An acoustic modem stands upright on the back of an under-ice survey vehicle, and ropes and ice will hit it. Four titanium rods, 10 mm thick, already stand round it on a 175 mm circle, at 45° to the vehicle's length. Each has an M5 thread, 14 mm deep, in its top. Design the piece that ties their tops together and fends off knocks. The modem's head is 110 mm across and ends 19 mm below the rod tops; sound must leave it upwards and sideways. The modem is lifted out upwards for service, and the clamp band under its head measures 118 mm. Allow a 300 N knock anywhere. Crew handle it with bare hands. Two a year.

A flat ring on the four rods leaves the modem's view open above and between them. The bore is 160 mm, so the 118 mm band passes with 21 mm all round and the modem comes out with the guard in place. The outside is 190 mm, which puts the rod circle in the middle of a 15 mm wide band and covers the rod ends.

It is 5 mm grade 2 titanium, laser-cut: no paint to chip, and the same metal as the rods. A 300 N knock midway between two rods, 137 mm apart along the ring, gives at most 300 × 137 / 4 = 10.3 N m. On a section modulus of 15 × 5² / 6 = 62.5 mm³ that is about 164 MPa, below the yield of some 275.

Four 5.5 mm holes take M5 screws, so a bent ring can be changed at sea. Tumbling breaks the cut edges for hands and ropes.

The model, in build123d:

```python
"""Modem guard ring."""

import math
from build123d import *

GUARDS = {"Modem": (95, 10, 1645), "Sounder": (63, 8, 1738)}  # radius of the ring, rods, height of the ring
GUARD_T = 5
GUARD_W = 15
FROM_TOP = (Align.CENTER, Align.CENTER, Align.MAX)
UP = (0, 0, 1)
CLEAR = {3: 3.4, 4: 4.5, 5: 5.5, 6: 6.6, 8: 9, 10: 11}


def polar(r, angle):
    return r * math.cos(math.radians(angle)), r * math.sin(math.radians(angle))


def aim(point, way=UP):
    """A place whose z points along way."""
    return Location(Plane(origin=tuple(point), z_dir=tuple(way)))


def row_of(points, z, way=UP):
    return [aim((x, y, z), way) for x, y in points]


def holes(places, d, depth, lead=0):
    """Holes that go down from each place; lead starts them above it, on a slanted or round face."""
    with Locations(*[p * Pos(0, 0, lead) for p in places]):
        Cylinder(d / 2, depth + lead, align=FROM_TOP, mode=Mode.SUBTRACT)


def disc(x, y, d):
    return Sketch([Face(Wire.make_circle(d / 2, Plane(origin=(x, y, 0))))])


def guard_rods(name):
    """About the middle of the ring."""
    return [polar(GUARDS[name][0] - GUARD_W / 2, angle) for angle in range(45, 360, 90)]


name = "Modem"
sketch = disc(0, 0, 2 * GUARDS[name][0])
thick = GUARD_T
tapped = ()
plain = [(0, 0, 2 * (GUARDS[name][0] - GUARD_W)), *[(*p, CLEAR[5]) for p in guard_rods(name)]]

with BuildPart(mode=Mode.PRIVATE) as flat:
    extrude(sketch, thick, dir=UP)
    for d in sorted({h[2] for h in (*tapped, *plain)}):
        holes(row_of([h[:2] for h in (*tapped, *plain) if h[2] == d], thick), d, thick)

result = flat.part
```
